A robot arm stands on a 10 mm steel plate that is clamped to a welding table, and this part centres the plate in one of the table's holes and stays with the plate when it is lifted off. With the plate's underside as zero, a 22 mm hole runs up through the plate and a 28 mm hole runs down through the 25 mm table top on the same axis; an M16 stud passes through both, and the clamping washers on the plate at +10 mm and under the table at −25 mm must bear on plate and table only. Should the clamping slip, the arm can push 1.2 kN sideways here, in a dusty workshop, and we need 10,000 a year.

It has to fit two holes closely, miss the stud and keep clear of both washers. That is a stepped sleeve, and at 10,000 a year it comes off a bar lathe in one chucking, in free-cutting steel 11SMnPb30, then blackened.

The upper end is 22.04 mm across, a press fit in the plate. It stops at +9 mm, 1 mm under the washer. The step to the larger diameter lies against the plate's underside and sets the depth. Below it, 27.96 mm slides into the table's hole with 0.02 mm of play all round. It is 15 mm long, so 10 mm stay free above the lower washer, and a 1 mm chamfer helps it find the hole.

The 17.5 mm bore leaves 0.75 mm round the stud, so the stud clamps and never locates. At 1.2 kN the pressure in the table's hole is 1200/(28 × 14), about 3 MPa.

The part in build123d (millimetres):

```python
"""Table bush. Pressed into the plate from below; it locates the plate in a 28 mm hole of the table"""

from math import dist
from build123d import *

CLEARANCE = {2: 2.4, 3: 3.4, 4: 4.5, 5: 5.5, 6: 6.6, 8: 8.5, 16: 17.5}
LEAD_IN = 0.4
PRESS = 0.02
PLATE_THICK = 10
STUD = 16
TABLE_HOLE = 28
BUSH_SEAT = 22
BUSH_DEPTH = 15


def chamfered(corners):
    """The points of an outline; a corner (r, z, c) is broken by c."""
    points = []
    for before, (r, z, *cut), after in zip([corners[-1], *corners], corners, [*corners[1:], corners[0]]):
        shares = [(near, cut[0] / dist((r, z), near[:2])) for near in (before, after)] if cut else [(after, 0)]
        points += [(r + (near[0] - r) * share, z + (near[1] - z) * share) for near, share in shares]
    return points


def section(*corners):
    """The half section of a round piece, from corners (r, z)."""
    with BuildSketch(Plane.XZ) as sketch:
        Polygon(*chamfered(corners), align=None)
    return sketch.sketch


bore, seat, pilot, top = CLEARANCE[STUD] / 2, BUSH_SEAT / 2 + PRESS, TABLE_HOLE / 2 - 0.02, PLATE_THICK - 1
with BuildPart() as bush:
    revolve(section((bore, -BUSH_DEPTH), (pilot, -BUSH_DEPTH, 1), (pilot, 0), (seat, 0), (seat, top, LEAD_IN), (bore, top)), Axis.Z)

result = bush.part
```
